Deck plate for a coil car, 12 a year. Seen from below, x and y from its middle, motor at −x:
- Lift cylinder through the middle. Its port block reaches 113 from the axis. It hangs from a 340 square seat on top, tapped M16 on 210, and presses down with 123 kN.
- Guide tubes, 100 diameter, pass through at x ±360.
- Below: side plates, inner faces y ±160; cross webs, x ±105 and ±430.
- Wheels at x ±510, axles 103 below. Flanges 200 across, 474 over both, to be covered.
- Eye bolts M16 at x ±560, y ±110, for lowering the car, 900 kg at most.
- Saddle sensor M18 × 1 at x −275, y 0.
- Cable bracket, M10 at x −616, y −102 and −142.
- From below, M4: junction box at x −600, y −16 and −144; lead ties at y −105, x −460, −320, −70, 70, 340, 480.

The frame's parts meet at this plate: one flat piece of S355, 25 thick, laser-cut and welded to them.

It measures 1,270 × 510. That runs 25 past the wheels' flanges lengthways and 18 past them at each side, so they are covered from above.

The middle hole is 230 across. The port block passes with 2 mm to spare, and the seat's M16 threads, which reach 113 from the axis, stay open below. The seat spans the hole and passes the 123 kN through the deck to webs and side plates, so the plate is mainly squeezed there. The guide tubes get holes of 100.4, enough to slip them in for welding.

If only two of the four eye bolts pull, each carries 900 × 9.81/2 = 4.4 kN on 25 mm of M16 thread. The M4 holes are blind, 10 deep. All threads are cut after the frame is welded and stress relieved.

The part in CadQuery (millimetres):

```python
"""Deck, drawn upside down: its underside is at z = 25. It is tapped for eye bolts, the saddle's sensor, the junction box, the mounts of the leads and the cable's bracket."""

import cadquery as cq

G38_D = 16.66
G38_PITCH = 1.337
PITCH = {4: 0.7, 6: 1, 8: 1.25, 10: 1.5, 12: 1.75, 16: 2, 24: 3, G38_D: G38_PITCH}
CORE = {4: 3.3, 6: 5, 8: 6.8, 10: 8.5, 12: 10.2, 16: 14, 24: 21, G38_D: 15.25}  # core holes
COLUMN_X = 360
DECK_L = 1270
DECK_W = 510
DECK_T = 25
DECK_HOLE_D = 230  # it clears the port block and the seat's tapped holes
SLING_SCREW, SLING_X, SLING_Y = 16, 560, 110  # four DIN 580 eye bolts lower the car into its pit
LEAD_Y = -105
TUBE_D = 100
SENSOR_THREAD = 18
LIFT_SENSOR_X = -275
JUNCTION_X = -600
JUNCTION_Y = -80
JUNCTION_SCREWS_APART = 128
TIE_XS = (-460, -320, -70, 70, 340, 480)
DECK_SCREW = 4
DECK_TAP_DEPTH = 10
ANCHOR_SCREW = 10
OUTRIGGER_YS = (-122, -89)
OUTRIGGER_SCREW_X = -616
OUTRIGGER_SCREWS_APART = 40


def core_depth(d, depth):
    return depth + 3 * PITCH[d]


def blind_tap(d, depth):
    """A blind tapped hole, from z = 0 down, with the core drill's run-out and point."""
    core_d, core_z = CORE[d], -core_depth(d, depth)
    return (
        cq.Workplane("XZ")
        .polyline(
            [
                (0, 0),
                (0, core_z - 0.3 * core_d),
                (core_d / 2, core_z),
                (core_d / 2, -depth),
                (d / 2, -depth),
                (d / 2, 0),
            ]
        )
        .close()
        .revolve(360, (0, 0), (0, 1))
    )


SLING_HOLES = [(a * SLING_X, b * SLING_Y) for a in (-1, 1) for b in (-1, 1)]
TIE_HOLES = [(x, LEAD_Y) for x in TIE_XS]
JUNCTION_HOLES = [(JUNCTION_X, JUNCTION_Y + side * JUNCTION_SCREWS_APART / 2) for side in (-1, 1)]
OUTRIGGER_HOLES = [(OUTRIGGER_SCREW_X, OUTRIGGER_YS[0] + side * OUTRIGGER_SCREWS_APART / 2) for side in (-1, 1)]


def deck_plate():
    return (
        cq.Workplane("XY")
        .rect(DECK_L, DECK_W)
        .pushPoints([(0, 0)])
        .circle(DECK_HOLE_D / 2)
        .pushPoints([(-COLUMN_X, 0), (COLUMN_X, 0)])
        .circle(TUBE_D / 2 + 0.2)
        .extrude(DECK_T)
    )


plate, tap = deck_plate(), blind_tap(DECK_SCREW, DECK_TAP_DEPTH).val()
result = (
    plate.faces(">Z")
    .workplane(origin=(0, 0, DECK_T))
    .pushPoints(SLING_HOLES)
    .hole(SLING_SCREW)
    .pushPoints(OUTRIGGER_HOLES)
    .hole(ANCHOR_SCREW)
    .pushPoints([(LIFT_SENSOR_X, 0)])
    .hole(SENSOR_THREAD)
    .pushPoints(TIE_HOLES + JUNCTION_HOLES)
    .eachpoint(lambda loc: tap.moved(loc), useLocalCoordinates=True, combine="cut")
)
```
